A ring magnet, 9 mm outside, 5 mm bore and 2 mm thick, has to be held centred on the rear face of a small piston, which has an M3 thread 5.6 mm deep. The same part ends the piston's return stroke: the blind floor of the 10 mm bore, with a 4.5 mm well at its centre, is then 4.2 mm from the piston's rear face, and air at 7 bar presses with up to 35 N. Air enters by a 1 mm hole in the wall, 2.7 mm from the floor, and must be able to start the next stroke. It is made 2,000 times a year.

The magnet is brittle, so it should neither rattle nor take the blow at the stroke's end. A 4.9 mm shoulder centres it. The shoulder is 1.9 mm long, 0.1 mm less than the magnet, so the 9 mm head clamps the ring before the shoulder lands. That leaves the ring in the blow's path, between head and piston: it is kept off the floor, but not spared the load. Even if only the 13.5 mm² of ring right behind the boss carries it, 35 N adds 2.6 MPa, and a blow of ten times that 26 MPa. Sintered neodymium bears several hundred in compression.

A boss on the head, 6.5 mm across and 0.9 mm long, meets the floor around the well. Together with 1.3 mm of head and 2 mm of magnet it fills the 4.2 mm. It also keeps the head off the floor, so incoming air can spread over the ring outside the boss.

303 stainless turns well and hardly disturbs the magnet's field. The whole bolt comes from bar, with a thread relief 1 mm long and M3 to 6.7 mm. The 2.5 mm hexagon socket is 2 mm deep; its drill point runs into the shoulder and still leaves 1.2 mm there.

The part in CadQuery (millimetres):

```python
"""Piston bolt."""

import math
import cadquery as cq

DRILL_POINT = 140
MOUTH = 0.2  # chamfer on the outer edges of boss and head
SHUT_OVER = 0.3
BOLT_HEAD_D, BOLT_HEAD_L, BOLT_STOP_D, BOLT_STOP_L, BOLT_KEY, BOLT_KEY_DEEP = 9, 1.3, 6.5, 1.2 - SHUT_OVER, 2.5, 2
BOLT_SOCKET, BOLT_DRILL_DEEP = BOLT_KEY + 0.04, BOLT_KEY_DEEP + 0.4
BOLT_SHOULDER_D, BOLT_SHOULDER_L, BOLT_RELIEF_D, BOLT_RELIEF_L, BOLT_L = 4.9, 1.9, 2.3, 1, 6.7


def point_length(d):
    return d / 2 / math.tan(math.radians(DRILL_POINT / 2))


def turned(points):
    """A solid of revolution about z from (radius, z) points."""
    return cq.Workplane("XZ").polyline(points).close().revolve(360, (0, 0, 0), (0, 1, 0))


def bolt_profile():
    """The head bears on the magnet at z = 0."""
    end, relief = -BOLT_HEAD_L - BOLT_STOP_L, BOLT_SHOULDER_L + BOLT_RELIEF_L
    return [(BOLT_STOP_D / 2 - MOUTH, end), (BOLT_STOP_D / 2, end + MOUTH), (BOLT_STOP_D / 2, -BOLT_HEAD_L), (BOLT_HEAD_D / 2 - MOUTH, -BOLT_HEAD_L), (BOLT_HEAD_D / 2, MOUTH - BOLT_HEAD_L), (BOLT_HEAD_D / 2, 0),
            (BOLT_SHOULDER_D / 2, 0), (BOLT_SHOULDER_D / 2, BOLT_SHOULDER_L), (BOLT_RELIEF_D / 2, BOLT_SHOULDER_L), (BOLT_RELIEF_D / 2, relief), (1.5, relief), (1.5, BOLT_L - 0.35), (BOLT_RELIEF_D / 2, BOLT_L)]


end = -BOLT_HEAD_L - BOLT_STOP_L
drill_end = end + BOLT_DRILL_DEEP
drill = turned([(0, end), (BOLT_KEY / 2, end), (BOLT_KEY / 2, drill_end), (0, drill_end + point_length(BOLT_KEY))])
socket = (
    cq.Workplane("XY", origin=(0, 0, end))
    .polygon(6, BOLT_SOCKET / math.cos(math.pi / 6))
    .extrude(BOLT_KEY_DEEP)
)

result = turned([(0, end), *bolt_profile(), (0, BOLT_L)]).cut(drill).cut(socket)
```
